One gear design is to serve five reduction stages in a row, each 4 to 1, in a camera tilt drive. Datum: the gear's axis, z = 0 at its back face.

The gears run in turn on two steel pins, 1 mm in diameter and 7.5 mm apart, each gear 1.55 mm further along than the one before. The next gear on the same pin therefore starts at z 3.1. The motor's pinion has 10 teeth, module 0.3, 20 degrees, profile shift +0.3, and meets the first gear from z 0 to 1.1. The last gear drives an idler of 44 teeth, shift -0.3, at 8.1 mm centres, from z 1.85 to 3.0, with 2.6 N at the teeth. The first turns at up to 11,100 rpm. Silicone grease, dry rooms. Five per aircraft: 1,000,000 a year.

A million equal gears justify one mould, so wheel and pinion are a single acetal piece, moulded with its teeth. Acetal runs on steel pins without bushes.

At 7.5 mm centres and module 0.3 the teeth add up to 50; a ratio of 4 makes that 40 and 10. The small pinion gets a shift of +0.3, which thickens its roots, and the wheel -0.3, which keeps the centre distance.

The wheel is 1.1 mm thick and the whole gear 3 mm long, leaving 0.1 mm to the next one on the pin. The pinion's free part, 1.9 mm, covers the full width of the next wheel. In the last stage, with the whole load at the tip of one pinion tooth (form factor 0.2), 2.6/(1.15 x 0.3 x 0.2) = 38 MPa, which acetal, at about 65 MPa, bears if the roots are rounded. Sharp roots can double the stress there to some 75 MPa, so both rows of teeth have a root radius of 0.1 mm. The peak is then about 1.3 times the plain stress, 1.3 x 38 = 49 MPa. The mating tips stay 0.09 mm off the roots and clear the radius.

The bore is 1.1 mm for a free fit. The wheel's back is sunk 0.3 mm between hub and rim, so the gate's vestige cannot rub.

CAD program (build123d, mm):

```python
"""Compound gear."""

import math
from build123d import *

GAP = 0.1
ON_BASE = (Align.CENTER, Align.CENTER, Align.MIN)
MODULE, SHIFT, BACKLASH = 0.3, 0.3, 0.04
ROOT_R = 0.1  # sharp roots can double the stress in the teeth
PINION_TEETH = 10
WHEEL_TEETH = 40
WHEEL_T = 1.1
COMPOUND_L = 3
WEB_R, WEB_SINK = (2.4, 4.6), 0.3  # the wheels' backs are sunk between hub and rim, where the gate's vestige lies
PIN_D = 1


def polar(r, angle):
    return Vector(r * math.cos(math.radians(angle)), r * math.sin(math.radians(angle)))


def outline(plane, points):
    """A face through points; a third number rounds that corner."""
    with BuildSketch(plane) as sketch:
        with BuildLine():
            Polyline(*[p[:2] for p in points], close=True)
        make_face()
        for p in points:
            if len(p) > 2 and p[2] > 0:
                fillet(sketch.vertices().sort_by_distance(p[:2])[0], p[2])
    return sketch.sketch


def turned(points, mode=Mode.ADD):
    return revolve(outline(Plane.XZ, points), Axis.Z, mode=mode)


def posts(places, d, span, mode=Mode.ADD, draft=0.0, plane=Plane.XY):
    """Round bosses or holes of diameter d at span[0], which widen by the draft toward span[1]."""
    length = abs(span[1] - span[0])
    ends = (d / 2, d / 2 + length * math.tan(math.radians(draft)))[::1 if span[1] > span[0] else -1]
    with Locations(*[plane.location * Location((*p[:2], min(span))) for p in places]):
        return Cone(*ends, length, align=ON_BASE, mode=mode) if draft else Cylinder(d / 2, length, align=ON_BASE, mode=mode)


def teeth(count, shift):
    """Involute teeth, 20 degrees, with rounded roots."""
    pitch = MODULE * count / 2
    base, root, tip = pitch * math.cos(math.radians(20)), pitch - MODULE * (1.25 - shift), pitch + MODULE * (0.95 + shift)
    involute = lambda r: math.tan(a := math.acos(base / r)) - a
    half = lambda r: math.degrees((MODULE * (math.pi / 2 + 2 * shift * math.tan(math.radians(20))) - BACKLASH) / (2 * pitch) + involute(pitch) - involute(max(r, base)))
    start, step = max(base, root), 360 / count
    flank = [start, (start + tip) / 2, tip]
    with BuildLine() as tooth:
        for way in (1, -1):
            ThreePointArc(*[polar(r, way * half(r)) for r in flank])
            if root < start:
                Line(polar(root, way * half(start)), polar(start, way * half(start)))
        Line(polar(tip, -half(tip)), polar(tip, half(tip)))
        Line(polar(root, half(start)), polar(root, step - half(start)))
    face = Face(Wire([edge.rotate(Axis.Z, k * step) for k in range(count) for edge in tooth.edges()]))
    return face.fillet_2d(ROOT_R, [v for v in face.vertices() if math.hypot(v.X, v.Y) < root + 0.01])


def web_sink():
    hub, rim = WEB_R
    with BuildPart() as sink:
        turned([(hub - WEB_SINK, 0), (hub, WEB_SINK), (rim, WEB_SINK), (rim + WEB_SINK, 0)])
    return sink.part


with BuildPart() as gear:
    extrude(teeth(WHEEL_TEETH, -SHIFT), WHEEL_T, dir=(0, 0, 1))
    extrude(teeth(PINION_TEETH, SHIFT), COMPOUND_L, dir=(0, 0, 1))
    posts([(0, 0)], PIN_D + GAP, (0, COMPOUND_L), Mode.SUBTRACT)
    add(web_sink(), mode=Mode.SUBTRACT)

result = gear.part
```
